Each of the four legs of a spraying drone's landing gear is a 25 mm tube that ends under a corner bracket, and this part joins the two. The bracket's flat underside has four M5 threads at ±10 and ±20 mm from the leg's axis, the 10 mm direction lying along the arm, which points 55 degrees away from the fore-and-aft line, to the left or right depending on the corner. Between these threads the bracket is hollow and open below. An M5 bolt, 20 mm below the bracket, must cross the tube exactly sideways to the aircraft. A landing on one corner puts the whole weight, 630 N, on one leg. It works in mud and spray. Make one design for all corners, 2,000 a year.

The part is round but for its bolt seats, so it is turned from 6061-T6, then milled, drilled and anodised. A flange 56 mm across and 6 mm thick is just wide enough for the four button heads, which reach 27.1 mm from the axis. The barrel is 33 mm across, and the heads clear it by about 1 mm.

The tube slides 32 mm deep into a 25.3 mm bore and stands on its floor. Landing loads therefore go from the tube's end into the flange, and the cross bolt only keeps the leg from dropping out. The flange bridges the bracket's opening. Taken as a strip 33 mm wide and 6 mm thick (198 mm³) on screws 40 mm apart, it bends at 630 × 40 / 4 / 198 = 32 MPa, and 6061-T6 yields at about 275 MPa.

Seen from the screw pattern, the bolt lies 35 degrees to one side or the other of the arm. Two crossed pairs of 5.3 mm holes, each with milled flats for head and nut, make one socket fit all four corners. At the flats 3 mm of wall remains.

CAD program (OpenSCAD, mm):

```openscad
// Leg socket.

$fn = 96;
eps = 0.01;

ARM_ANGLE = 55;
LEG_SCREWS = [10, 20];
SKID_D = 25;
SOCKET_FLANGE = [56, 6];
SOCKET_D = 33;
SOCKET_L = 38;
SOCKET_BOLT = 20;
SOCKET_FLAT = 15.7;

// The four places mirrored about both axes.
module both(x, y) {
    for (i = [1, -1], j = [1, -1])
        translate([i * x, j * y, 0]) children();
}

// A box between two x, two y and two z.
module box(x, y, z) {
    translate([x[0], y[0], z[0]])
        cube([x[1] - x[0], y[1] - y[0], z[1] - z[0]]);
}

// A hole that goes down the z axis, open at both ends.
module bore(d, depth) {
    translate([0, 0, -depth - eps])
        cylinder(d = d, h = depth + 2 * eps);
}

module socket_profile() {
    flange = SOCKET_FLANGE[0] / 2;
    t = SOCKET_FLANGE[1];
    r = SOCKET_D / 2;
    seat = SKID_D / 2 + 0.15;
    polygon([
        [0, 0], [flange, 0], [flange, 0.5 - t], [flange - 0.5, -t],
        [r, -t], [r, 1.5 - SOCKET_L], [r - 1.5, -SOCKET_L],
        [seat + 0.8, -SOCKET_L], [seat, 0.8 - SOCKET_L], [seat, -t], [0, -t]
    ]);
}

// Two pairs of holes, so that one socket serves all four corners.
module socket_bolts() {
    for (a = [90 - ARM_ANGLE, 270 - ARM_ANGLE, ARM_ANGLE - 90, ARM_ANGLE + 90])
        rotate([0, 0, a]) children();
}

module socket() {
    difference() {
        rotate_extrude() socket_profile();

        both(LEG_SCREWS[0], LEG_SCREWS[1])
            bore(5.5, SOCKET_FLANGE[1]);

        socket_bolts() {
            translate([SOCKET_FLAT, 0, -SOCKET_BOLT])
                rotate([0, 90, 0]) bore(5.3, 8);
            // flats for the bolt's head and its nut
            box([SOCKET_FLAT, SOCKET_D], [-8, 8], [-SOCKET_L - eps, 7 - SOCKET_BOLT]);
        }
    }
}

socket();
```
